- Purpose: lets a C-mount lens (17.526 mm from shoulder to image) work on a CS-mount camera (12.526 mm). It comes off when a CS lens is used.
- Datum: the shoulder that the lens bears on, z = 0, on the optical axis.
- Lens side: 1 inch x 32 male thread, 4 mm long, its first 1 mm relieved; shoulder 30 mm across.
- Camera side: 1 inch x 32 female thread with 4.3 mm of full thread, in a face 28 mm across.
- The lens's own bore is 21 mm and must not be narrowed.
- Load: 50 N across the lens, 135 mm ahead of the datum.
- Stray light inside spoils the image. Dry indoor air.
- Quantity: 1,000 a year.

The two standards fix the distance between shoulders: 17.526 - 12.526 = 5 mm. The rest follows from fitting a 4 mm lens thread into a body 5 mm long.

The female side is 4.2 mm deep, so the lens seats on its shoulder and not on its end. That leaves a 0.8 mm web to the rear shoulder, the ring's thinnest place. The load bends it with 50 x 140 = 7,000 N mm. Spread round the thread's circle this is about 14 N/mm, and on an arm of about 1 mm it gives 130 MPa. Aluminium 6061-T6 yields at 275 MPa.

The bore is 22 mm, wider than the lens's 21 mm, and leaves 1.1 mm of wall behind the male thread's relief. The outside is 29.5 mm, close to the lens's shoulder.

The ring is turned, male side first and then the female side from soft jaws. Relief grooves let both threads run out. Black anodising dulls the bore.

CAD program (CadQuery, mm):

```python
"""Extension ring."""

import cadquery as cq

RING_D, RING_L = 29.5, 5
EDGE, LEAD = 0.2, 0.3  # chamfers at the thread's mouth and the bore's end, also the female side's spare depth; chamfers on the outer rim
MOUNT_D = 25.4
MOUNT_L = 4
MOUNT_RELIEF = 1

RING_BORE = 22
RING_END = RING_L + MOUNT_L
# floor and mouth diameters, and the groove's two walls along the axis
RING_MALE_RELIEF = (24.2, MOUNT_D, RING_L, RING_L + MOUNT_RELIEF)
RING_FEMALE_RELIEF = (25.7, RING_BORE, MOUNT_L + EDGE - MOUNT_RELIEF, MOUNT_L + EDGE)
RING_OUTSIDE = [
    (RING_D - 2 * LEAD, 0), (RING_D, LEAD), (RING_D, RING_L - LEAD), (RING_D - 2 * LEAD, RING_L),
    (MOUNT_D, RING_L), (MOUNT_D, RING_END - 0.5), (MOUNT_D - 1, RING_END)]
RING_INSIDE = [
    (MOUNT_D + 2 * EDGE, 0), (MOUNT_D, EDGE), (MOUNT_D, MOUNT_L + EDGE), (RING_BORE, MOUNT_L + EDGE),
    (RING_BORE, RING_END - EDGE), (RING_BORE + 2 * EDGE, RING_END)]


def half_section(outside, inside):
    """Half of a turned piece, from (diameter, z) points that run from front to rear."""
    return cq.Workplane("XZ").polyline([(d / 2, z) for d, z in outside + inside[::-1]]).close()


def groove_section(floor, mouth, start, end):
    """A groove's section."""
    return half_section([(mouth, start), (mouth, end)], [(floor, start), (floor, end)])


ring = half_section(RING_OUTSIDE, RING_INSIDE).revolve(360, (0, 0), (0, 1))
for relief in (RING_FEMALE_RELIEF, RING_MALE_RELIEF):
    ring = ring.cut(groove_section(*relief).revolve(360, (0, 0), (0, 1)))

result = ring
```
